Design the spring that shuts a tunnel trap's jaw. Datum: midway between two parallel 3.2 mm bars along y, centred at x = ±3.2; x right seen from the front, y rearward, z up (mm).

1. Drive both bars, which turn together, anticlockwise seen from the front. The right one runs the full length; the left one only from y = 27 to 35, where they start to join in a wide eye.
2. Give about 1 N m when set, and at least 0.7 N m after the bars have turned 69 degrees. The bars and frame flex too.
3. A finger loads it with 40 N at most and hooks it on a fixed 3.2 mm post at y = -2.8. The post bends over at x = -5, z = 33, towards x = -13, z = 40.
4. Below z = 28, keep behind y = -1.2, where a trigger swings. The roof is at z = 60.
5. Wet soil, no coating. 60,000 a year.

The bars are 9.6 mm across together, so a coil with a 10.5 mm bore goes round both with 0.9 mm of play. I use 2 mm 301 stainless spring wire and 16.6 close turns. Bore and turns are as hooked; slack, the coil is wider.

Hooked, it is wound 315 degrees. About 57 of these I expect to go into flexing the winder, bars and frame. The rest gives 1.05 N m, and 0.82 N m remains after 69 degrees. Stress is 1,340 MPa nominal; 1.8 mm wire would see 1,830 MPa. The coil is loaded so that it winds tighter, and it is stress relieved and preset after forming.

At the rear the wire crosses the bore as a tang, over the left bar and under the right, and bears on both.

At the front a 39 mm leg rises behind the post and becomes a hairpin handle that leans back under the roof. Its tip is about 49 mm up, so the last push takes 22 N. The wire then returns to a hook that lies under the post's bent top.

The model, in CadQuery:

```python
"""Spring."""

from math import asin, cos, degrees, radians, sin, tan
import cadquery as cq

wire = 3.2
leg_spacing = 6.4
spring_wire, spring_bend_r = 2, 3.2
coil_r, coil_angle = 6.25, 16 * 360 + 202
coil_pitch = spring_wire + 0.1  # close wound
tang, tang_r, tang_lead, tang_setback = 4.2, 2.8, 62, 0.7  # crosses the coil, over the left bar and under the right
tang_slope = degrees(asin((wire + spring_wire) / leg_spacing))  # at which it bears on both
winder_leg = 39
handle = cq.Vector(17, 20, 10.5)  # leans back over the coil to enter a tunnel
crank, handle_width = cq.Vector(9, 3, 1.5), cq.Vector(1, 0, -7)
catch, catch_tip = cq.Vector(-12, -4.3, 33.5), cq.Vector(-6, -7, 33.5)  # hooks under the post's bent top


def polar(radius, angle, y=0):
    """Point around the y axis; angles run from +x up to +z."""
    return cq.Vector(radius * cos(radians(angle)), y, radius * sin(radians(angle)))


def bent_wire(points, radius):
    """Edges of a polyline with its corners rounded."""
    edges, begin = [], points[0]
    for before, corner, after in zip(points, points[1:], points[2:]):
        back, ahead = (before - corner).normalized(), (after - corner).normalized()
        half = back.getAngle(ahead) / 2
        setback = radius / tan(half)
        arc_start, arc_end = corner + back * setback, corner + ahead * setback
        arc_middle = corner + (back + ahead).normalized() * (radius / sin(half) - radius)
        edges.append(cq.Edge.makeLine(begin, arc_start))
        edges.append(cq.Edge.makeThreePointArc(arc_start, arc_middle, arc_end))
        begin = arc_end
    edges.append(cq.Edge.makeLine(begin, points[-1]))
    return edges


def spring_path():
    length = coil_pitch * coil_angle / 360
    tang_angle = 180 - tang_slope
    start = tang_angle + tang_lead
    hook = (
        polar(-tang, tang_angle, length + tang_setback),
        polar(coil_r / cos(radians(tang_lead)), tang_angle, length),
        polar(coil_r, start, length),
    )
    quarters = round(coil_angle / 90)
    quarter = cq.Wire.makeHelix(coil_pitch, length / quarters, coil_r).Edges()[0]
    coil = [
        quarter.moved(
            cq.Plane(
                origin=(0, length * (1 - i / quarters), 0),
                xDir=polar(1, start + coil_angle * i / quarters),
                normal=(0, -1, 0),
            ).location
        )
        for i in range(quarters)
    ]
    leg_root = polar(coil_r, start + coil_angle)
    knee = leg_root + polar(winder_leg, start + coil_angle + 90)
    tip = knee + handle + crank
    winder = leg_root, knee, knee + handle, tip, tip + handle_width, knee + handle + handle_width, catch, catch_tip
    return cq.Wire.assembleEdges([*bent_wire(hook, tang_r), *coil, *bent_wire(winder, spring_bend_r)])


path = spring_path()
diameter = spring_wire

result = (
    cq.Workplane(cq.Plane(origin=path.startPoint(), normal=path.tangentAt(0)))
    .circle(diameter / 2)
    .sweep(path, isFrenet=True, transition="transformed")
)
```
